A small gear case for a robot vacuum's left side brush is open at the top. This part closes it and carries the motor.

Datum: brush axis, x toward the robot's middle, y ahead, z up from the case's rim. The rim follows circles of radius 11 about (0, 0), (10, -4.6) and (9.2, -15.6), and 13.6 about the motor's axis at (-0.8, -11). Case ears take 2.9 mm screws at (-19.7, -20) and (10.3, 13). The motor stands on top: pilot 6.4 across and 1.5 high, M3 holes at (2.8, -3.3) and (-4.4, -18.7). Its screws are M3 x 4 and may enter the can by 3.2 mm at most.

Two 2 mm gear pins need their upper ends held: at (10, -4.6), top at z -0.2, gear top at -3.7; at (9.2, -15.6), top at z 0.8, gear top at -0.6. A jam loads the first with about 26 N. We need 200,000 a year, dust-tight.

Motor and pins must keep their distances or the gears bind, so one ABS moulding holds them all.

It is a flat plate on the case's own outline, with two ears for the case's screws. The thickness, 1.8 mm, comes from the motor's screws: a 4 mm screw then has 2.2 mm in the can, inside the 3.2 mm limit. A 6.5 mm hole centres the motor on its pilot.

The first pin ends below the plate, so a 4 mm boss reaches down to z -3.5 and holds it over 3.3 mm, near the gear that loads it. The second boss is only 0.4 mm high, because that pin runs into the plate itself; 0.8 mm of plate is left above its hole. Both bosses stop 0.2 mm over their gears and limit their end play. The holes are blind, which keeps pins in and dust out.

The joint with the case is sealed with a bead. The rim runs up to 29 mm from the line between the two screws, and under a dry plate a warp of 0.1 mm there lets fine dust in. So the rim gets a 0.4 mm bead of solvent-free MS polymer sealant, four times as high as that gap, before the plate goes on. It runs along the rim's outer edge, away from the gears, and passes the ears on the inside of their screws. The plate is pressed down and screwed on while the bead is wet. Silicone won't do: its vapour fouls the motor's commutator. To open the case later, one cuts the bead and lays a new one.

CAD program (CadQuery, mm):

```python
"""Left motor plate, mirrored from the right one. The brush axis is at x = y = 0; z counts from the floor, so the case's rim lies at z = 35.6."""

from math import atan2, cos, degrees, dist, radians, sin
import cadquery as cq

THIN = 1.8
RIB_DRAFT = 0.6
BIG = (2.9, 9.5, 5.5, 2.4)
MOTOR_SCREW = (3, 4, 5.6, 2.4)                        # with a locking patch; a longer one would reach the armature
CLEAR = {BIG: 3.3, MOTOR_SCREW: 3.3}
PINION, SPUR = (0.5, 11, 0.2), (0.5, 33, -0.2)
STAGE = PINION[0] * (PINION[1] + SPUR[1]) / 2
PIN_HOLE, PIN_PLAY = 2.02, 0.2                        # a gear pin lies captive between two blind holes
PIN_BOSS = 4
END_PLAY = 0.2
MOTOR_HOLES = 17
MOTOR_BOSS = 6.4
ARM_R = (14.2, 11, 12.6)                              # only the second is used here: the rim's radius about the brush axis and the gear pins
BRUSH_AT = (90.3, 88)
TRAIN_TURNS = (205, 274, 25)                          # from the output to each cluster and on to the motor
GEARBOX_Z, GEARBOX_SCREWS = (22.5, 35.6), [(110, 68), (80, 101)]
BRUSH_CLUSTER_TOPS = (31.9, 35)
SIDES = (1, -1)


def polar(r, angle, about=(0, 0)):
    return about[0] + r * cos(radians(angle)), about[1] + r * sin(radians(angle))


def discs(d, centres, z0, z1, taper=0):
    return cq.Workplane("XY", origin=(0, 0, z0)).pushPoints(centres).circle(d / 2).extrude(z1 - z0, taper=taper)


def slot(a, b, w, z0, z1):
    return (
        cq.Workplane("XY", origin=((a[0] + b[0]) / 2, (a[1] + b[1]) / 2, z0))
        .slot2D(dist(a, b) + w, w, degrees(atan2(b[1] - a[1], b[0] - a[0])))
        .extrude(z1 - z0)
    )


TRAIN = [(0, 0)]                                      # output, second cluster, first cluster, motor
for turn in TRAIN_TURNS:
    TRAIN.append(polar(STAGE, turn, TRAIN[-1]))
GEARBOX_EARS = [(x - BRUSH_AT[0], y - BRUSH_AT[1]) for x, y in GEARBOX_SCREWS]
BRUSH_MOTOR_TURN = TRAIN_TURNS[2] + 90
BRUSH_MOTOR_Z = GEARBOX_Z[1] + THIN
BRUSH_PIN_Z, BRUSH_PIN_L = (GEARBOX_Z[0] + 0.9, GEARBOX_Z[0] + 1.9), 12


def make_right_motor_plate():
    top = GEARBOX_Z[1]
    # lies on the rim in a bead of MS polymer sealant, which is left out
    part = discs(2 * 13.6, [TRAIN[3]], top, BRUSH_MOTOR_Z)
    for place in TRAIN[:3]:
        part = part.union(discs(2 * ARM_R[1], [place], top, BRUSH_MOTOR_Z))
    for k, ear in zip((3, 0), GEARBOX_EARS):
        part = part.union(slot(TRAIN[k], ear, 7.5, top, BRUSH_MOTOR_Z))
    for place, z in zip(TRAIN[1:3], BRUSH_CLUSTER_TOPS):
        part = part.union(discs(PIN_BOSS, [place], z + END_PLAY, top + 1, taper=-RIB_DRAFT))
    for place, z in zip(TRAIN[1:3], BRUSH_PIN_Z):
        part = part.cut(discs(PIN_HOLE, [place], GEARBOX_Z[0], z + BRUSH_PIN_L + PIN_PLAY))
    motor_screws = [polar(way * MOTOR_HOLES / 2, BRUSH_MOTOR_TURN, TRAIN[3]) for way in SIDES]
    return (
        part.cut(discs(MOTOR_BOSS + 0.1, [TRAIN[3]], top, BRUSH_MOTOR_Z))
        .cut(discs(CLEAR[BIG], GEARBOX_EARS, top, BRUSH_MOTOR_Z))
        .cut(discs(CLEAR[MOTOR_SCREW], motor_screws, top, BRUSH_MOTOR_Z))
    )


result = make_right_motor_plate().mirror("YZ")
```
